We need a side wall that keeps spray mist and chaff out of the electronics hub of a crop-spraying drone. It stands upright between two flat plates, each 3 mm thick, whose inner faces are 50 mm apart. Posts hold the plates, so the wall carries no load beyond a knock.

Measure from the middle of the wall. The upper plate has two slots centred 48 mm to either side, the lower plate two centred 20 mm to either side. Each slot is 2.2 mm wide and 22 mm long between its rounded ends. Nothing may stand proud of the plates' outer faces. Arm hinges leave 183 mm of free length. The wall goes in by hand as the hub is closed, without fasteners. Build quantity is 1,200 a year.

The wall only has to shut a gap and locate itself, so a flat piece with tabs is enough, once its edges and slots are filled with sealant. It is routed from 2 mm phenolic laminate, which slides into the 2.2 mm slots and needs no finish or tooling.

- **Height:** 49.8 mm between the plates. The 0.2 mm of play leaves the posts, not the wall, to set the spacing.
- **Length:** 178 mm, about 2.5 mm clear of the hinge at each end. Bare, the wall doesn't keep mist out: these slits are open over its full height, the reliefs leave notches 0.7 mm high beside the tabs, the 0.2 mm of play is a gap along the plates, and each slot runs 1.1 mm past both ends of its tab. So when the hub is closed, neutral-cure silicone is run from outside along all four edges of the wall, filling both ends and all eight reliefs. At the ends it laps 3 mm onto the hinges' sides, outside the wall, because each side has a window just behind the slit. The slots are filled too, and wiped flush with the plates' outer faces. Whoever opens the hub has to cut the silicone and run it anew.
- **Tabs:** four, each 22 mm long. They reach 2.8 mm past the plates' inner faces, so they end 0.2 mm below the outer ones.
- **Corners:** a router leaves a radius inside each corner, which would hold the wall off the plate. A round relief, cut to 3.4 mm diameter on both sides of every tab, removes it.

The upper and lower tabs have different spacing, so the wall can't be fitted upside down.

The model, in CadQuery:

```python
"""Hub wall, drawn lying flat. Origin: the middle of one face; +y points to the upper plate."""

import cadquery as cq

HUB_GAP = 50
WALL_L = 178  # silicone closes the slit at each end, and the other edges
WALL_T = 2
TAB_L = 22
TAB_PITCH = 96
TAB_H = 2.8
LOWER_TAB_PITCH = 40  # the lower plate's slots lie closer together


def both_sides(half):
    return [*half, *[(-x, y) for x, y in reversed(half)]]


result = cq.Workplane("XY").box(WALL_L, HUB_GAP - 0.2, WALL_T, centered=(True, True, False))
for edge, pitch in ((1, TAB_PITCH), (-1, LOWER_TAB_PITCH)):
    tabs = both_sides([(pitch / 2, edge * HUB_GAP / 2)])
    reliefs = [(x + dx, y + edge) for x, y in tabs for dx in (-TAB_L / 2 - 1.1, TAB_L / 2 + 1.1)]
    result = (
        result.union(cq.Workplane("XY").pushPoints(tabs).rect(TAB_L, 2 * TAB_H).extrude(WALL_T))
        .cut(cq.Workplane("XY").pushPoints(reliefs).circle(1.7).extrude(WALL_T))  # cutter reliefs
    )
```
